Design the trough that turns an overhead run of fibre patch cords upward by 45 degrees; 5,000 a year.

Datum: cable face of the floor, centre line, either end.

- **Next channel:** 360 mm inside just above its 12 mm corners, sides 102.5 mm high flaring 2 degrees, skin 2.5 mm.
- **Coupler:** 43 mm straight at each end. Its 15 mm locks enter endwise into slots 20 mm inside from 0.5 mm off the skin, 12 mm at the mouth, 13 mm deep, 25 mm outside, with lips 3–5 and 10–13 mm from the skin (on the sides, at the upper lip). Three under the floor, at 0 and ±147 mm; one each side, upright, centred 78 mm up.
- **Cover:** seats 90.5 mm up. At mid-bend, a 13 × 8 mm hook on each side needs a 1.5 mm hold, 88.2 mm up.

Cords weigh 50 N and may not bend under 38 mm radius. Indoors, 0–55 °C, UL 94 V-0. Mould slides run only square to the draw and to each other.

Taut cords rise to the rim, so the rim gets the 38 mm radius and the floor follows at 140.5 mm. The bend and ten lipped slots in one piece call for injection moulding, in flame-retardant rigid PVC, opened along the bisector of the bend.

No slide can follow either leg, and solid cheeks would be 6.5 mm thick and sink. Each cheek is therefore a 2.3 mm web with ribs, parted by nine slits at 4.5 mm pitch. The floor slits slant 22.5 degrees to suit the draw. One broach stroke per end cuts two grooves through the ribs and leaves the lips as rows of teeth; a 15 mm lock always meets at least three on each cheek.

The cover's seat and the top of the side slots coincide, so one flange serves both and runs on round the bend as a stiffener. A 15 × 10 mm window through it takes the hook, and lets the mould form the 1.5 mm catch without a slide. The legs are 55 mm long, which leaves 12 mm beyond the slots for ejector pins.

CAD program (CadQuery, mm):

```python
"""Elbow.

X is the axis of the bend and Z bisects the bend, so both legs rise outward at 22.5 degrees.
The brief's datum, on the floor's cable face at either end, is at x = 0, y = -104.6 or 104.6, z = -108.8.
"""

import math
import cadquery as cq

TURN = 45
WIDTH = 360  # inside, where the blends meet the walls
END_H = 118  # rim to rail tips
LEG = 55  # straight, at each end of the bend
RIM_R = 38  # the fibre's least bend radius, 1.5 in
WALL = 2.5
FLARE = 2  # degrees, each side wall, as on the system's other fittings
BLEND_R = 12  # floor to wall, inside
DRAFT = 1  # degrees
ROOT_R = 0.6  # at the roots of flanges, cheeks and lips
END_CHAMFER = 0.5  # on the cable face, so that a step at a joint turns no sharp edge to the cords
EJECTOR_D, EJECTOR_DEPTH = 9, 0.1  # the pins' marks on floor and flanges
EJECTOR_X, EJECTOR_AT = 163, 5  # across the floor; along the leg from the bend
RIM_H, RIM_EDGE_R = 12, 0.8
LIP_DRAFT = 3  # the flange's lip runs on round the bend
WINDOW_L = 15
CATCH_L, CATCH_OUT = 5, 1.5
CATCH_LAND, CATCH_LEAD_IN = 1, 30  # the catch's profile
RAIL_PITCH = 147
RAIL_W, RAIL_H = 25, 13
RAIL_L = 43  # where the rails under the floor end
SLOT_W, SLOT_GAP = 20, 12  # between the cheeks; between the lips, at the least
INNER_LIP_AT, INNER_LIP_T, OUTER_LIP_T = 3, 2, 3
SLITS, SLIT_W = 9, 2
WEB_CLEAR, SKIN_CLEAR = 0.2, 0.5  # the grooves stop so far short of the cheeks' webs and of the trough
FLANGE_R = RIM_R + RIM_H
SIDE_RAIL_R, FOOT_R = FLANGE_R + RAIL_W / 2, FLANGE_R + RAIL_W
UNDER_R, LIP_R = SIDE_RAIL_R - SLOT_W / 2 - WEB_CLEAR, SIDE_RAIL_R - SLOT_GAP / 2
TIP_R = RIM_R + END_H
BELLY_R = TIP_R - RAIL_H
FLOOR_R = BELLY_R - WALL
LEG_START = cq.Plane(
    origin=(0, 0, 0),
    xDir=(1, 0, 0),
    normal=(0, -math.cos(math.radians(TURN / 2)), math.sin(math.radians(TURN / 2))),
)
LEG_ENDS = [
    cq.Location((0, 0, 0), (0, 0, 1), half_turn) * cq.Location(LEG_START) * cq.Location((0, 0, LEG))
    for half_turn in (0, 180)
]


def lean(height, angle=DRAFT):
    return height * math.tan(math.radians(angle))


def wall(radius, out=WALL):
    """A point of the right wall, so far out from its cable face."""
    return WIDTH / 2 + out + lean(FLOOR_R - BLEND_R - radius, FLARE), -radius


FLANGE_X, SIDE_RAIL_X = wall(FLANGE_R)[0], wall(LIP_R)[0]
SIDE_RAILS = [cq.Location((side * SIDE_RAIL_X, -SIDE_RAIL_R, 0), (0, 0, 1), side * 90) for side in (1, -1)]
FLOOR_RAILS = [cq.Location((i * RAIL_PITCH, -BELLY_R, 0)) for i in (-1, 0, 1)]
EMBED = WALL / 2  # how far rails and catches reach into the wall
OUTER_LIP_AT = RAIL_H - OUTER_LIP_T
LIP_X, TIP_X = SIDE_RAIL_X + OUTER_LIP_AT + WEB_CLEAR, SIDE_RAIL_X + RAIL_H
GROOVES = [(SKIN_CLEAR, INNER_LIP_AT), (INNER_LIP_AT + INNER_LIP_T, OUTER_LIP_AT)]  # from, to: out from the rail's root


def trough_section():
    """Floor, flared walls, rims, and the flanges with their down-turned lips."""
    rim = (FLANGE_X - lean(RIM_H), -RIM_R)
    half = [
        wall(BELLY_R), wall(UNDER_R), (LIP_X, -UNDER_R), (LIP_X + lean(LIP_R - UNDER_R, LIP_DRAFT), -LIP_R),
        (TIP_X, -LIP_R), (TIP_X, -FLANGE_R), wall(FLANGE_R), rim, wall(RIM_R, 0), wall(FLOOR_R, 0),
    ]
    section = cq.Sketch().polygon(half + [(-x, y) for x, y in reversed(half)] + half[:1])
    corners = [
        (wall(BELLY_R), BLEND_R + WALL),
        (wall(FLOOR_R, 0), BLEND_R),
        (rim, RIM_EDGE_R),
        (wall(RIM_R, 0), RIM_EDGE_R),
        (wall(FLANGE_R), ROOT_R),
        (wall(UNDER_R), ROOT_R),
        ((LIP_X, -UNDER_R), ROOT_R),
    ]
    for (x, y), radius in corners:
        for side in (1, -1):
            corner = cq.selectors.NearestToPointSelector((side * x, y, 0))
            section = section.reset().vertices(corner).fillet(radius)
    return section.reset()


def rails_section():
    """The five rails of one end, before they are cored."""
    side_rail = [wall(FOOT_R, EMBED), (TIP_X, -FOOT_R), (TIP_X, -FLANGE_R), wall(FLANGE_R, EMBED), wall(FOOT_R, EMBED)]
    return (
        cq.Sketch()
        .polygon(side_rail)
        .polygon([(-x, y) for x, y in side_rail])
        .push([(i * RAIL_PITCH, -BELLY_R - RAIL_H / 2) for i in (-1, 0, 1)])
        .trapezoid(RAIL_W, RAIL_H, 90 - DRAFT, angle=180)
        .reset()
    )


def rail_core(slant):
    """The room moulded into a rail: the gap between its lips, and the slits, which slant along the steel's draw."""
    between_webs = (
        cq.Sketch()
        .push([(0, -RAIL_H / 2)])
        .trapezoid(SLOT_W + 2 * (WEB_CLEAR + lean(RAIL_H)), RAIL_H, 90 - DRAFT)
        .reset()
        .vertices(">Y")
        .fillet(ROOT_R)
        .reset()
    )
    slits = (
        cq.Sketch()
        .rarray(SLIT_W + WALL, 1, SLITS, 1)
        .trapezoid(SLIT_W, 2 * RAIL_H, 90 - DRAFT, angle=-slant)
        .reset()
    )
    gap = (
        cq.Sketch()
        .push([(0, -RAIL_H / 2)])
        .trapezoid(SLOT_GAP + 2 * lean(RAIL_H), RAIL_H, 90 - DRAFT)
        .reset()
    )
    core = (
        cq.Workplane()
        .placeSketch(between_webs)
        .extrude(-RAIL_L)
        .intersect(
            cq.Workplane("ZY", origin=(0, -INNER_LIP_AT, -RAIL_L / 2))
            .placeSketch(slits)
            .extrude(RAIL_W, both=True)
        )
    )
    return cq.Workplane().placeSketch(gap).extrude(-RAIL_L).union(core)


def groove_section():
    """The two grooves along a rail that leave its inner and outer lips."""
    section = cq.Sketch()
    for start, end in GROOVES:
        section = section.push([(0, -(start + end) / 2)]).rect(SLOT_W, end - start).reset()
    return section.vertices().fillet(ROOT_R).reset()


def straight_leg(section):
    """One leg, upright on the XY plane, with three rails under the floor and one on either wall."""
    leg = (
        cq.Workplane()
        .placeSketch(section)
        .extrude(LEG)
        .union(cq.Workplane(origin=(0, 0, LEG)).placeSketch(rails_section()).extrude(-RAIL_L))
    )
    roots = [(rail.toTuple()[0][0] + side * RAIL_W / 2, -BELLY_R) for rail in FLOOR_RAILS for side in (1, -1)]
    roots += [(side * wall(FOOT_R)[0], -FOOT_R) for side in (1, -1)]
    root_edges = [
        leg.edges(cq.selectors.NearestToPointSelector((x, y, LEG - RAIL_L / 2))).val() for x, y in roots
    ]
    leg = leg.newObject(root_edges).fillet(ROOT_R)
    leg = leg.edges(cq.selectors.NearestToPointSelector((0, -FLOOR_R, LEG))).chamfer(END_CHAMFER)
    for rails, slant in ((FLOOR_RAILS, TURN / 2), (SIDE_RAILS, 0)):
        core = rail_core(slant).val()
        leg = leg.cut(cq.Workplane().newObject([core.moved(cq.Location((0, 0, LEG)) * rail) for rail in rails]))
    # Ejector marks
    for x, radius in ((EJECTOR_X, FLOOR_R), ((FLANGE_X + TIP_X) / 2, FLANGE_R)):
        leg = leg.cut(
            cq.Workplane("XZ", origin=(0, -radius, 0))
            .pushPoints([(x, EJECTOR_AT), (-x, EJECTOR_AT)])
            .circle(EJECTOR_D / 2)
            .extrude(EJECTOR_DEPTH)
        )
    return leg


def moulding():
    """The elbow as it leaves the mould."""
    section = trough_section()
    leg = cq.Workplane(obj=straight_leg(section).val().moved(cq.Location(LEG_START)))
    # The bend between the legs
    body = (
        cq.Workplane(LEG_START)
        .placeSketch(section)
        .revolve(TURN, (0, 0, 0), (1, 0, 0))
        .union(leg)
        .union(leg.mirror("XZ"))
    )
    # A window through each flange, from wall to lip
    body = body.cut(
        cq.Workplane(origin=(0, 0, -UNDER_R))
        .rarray(FLANGE_X + LIP_X, 1, 2, 1)
        .rect(LIP_X - FLANGE_X, WINDOW_L)
        .extrude(2 * WALL, both=True)
    )
    # A ramped catch on the wall in each window
    ramp_h = lean(EMBED + CATCH_OUT, 90 - CATCH_LEAD_IN)
    catch = (
        cq.Workplane("XZ", origin=(FLANGE_X, 0, -UNDER_R))
        .polyline([(-EMBED, 0), (CATCH_OUT, 0), (CATCH_OUT, CATCH_LAND), (-EMBED, CATCH_LAND + ramp_h)])
        .close()
        .extrude(CATCH_L / 2, both=True)
    )
    return body.union(catch).union(catch.mirror("YZ", (0, 0, 0)))


grooves = cq.Workplane().placeSketch(groove_section()).extrude(-RAIL_L).val()
elbow = moulding().cut(
    cq.Workplane().newObject([grooves.moved(end * rail) for end in LEG_ENDS for rail in FLOOR_RAILS + SIDE_RAILS])
)

result = elbow
```
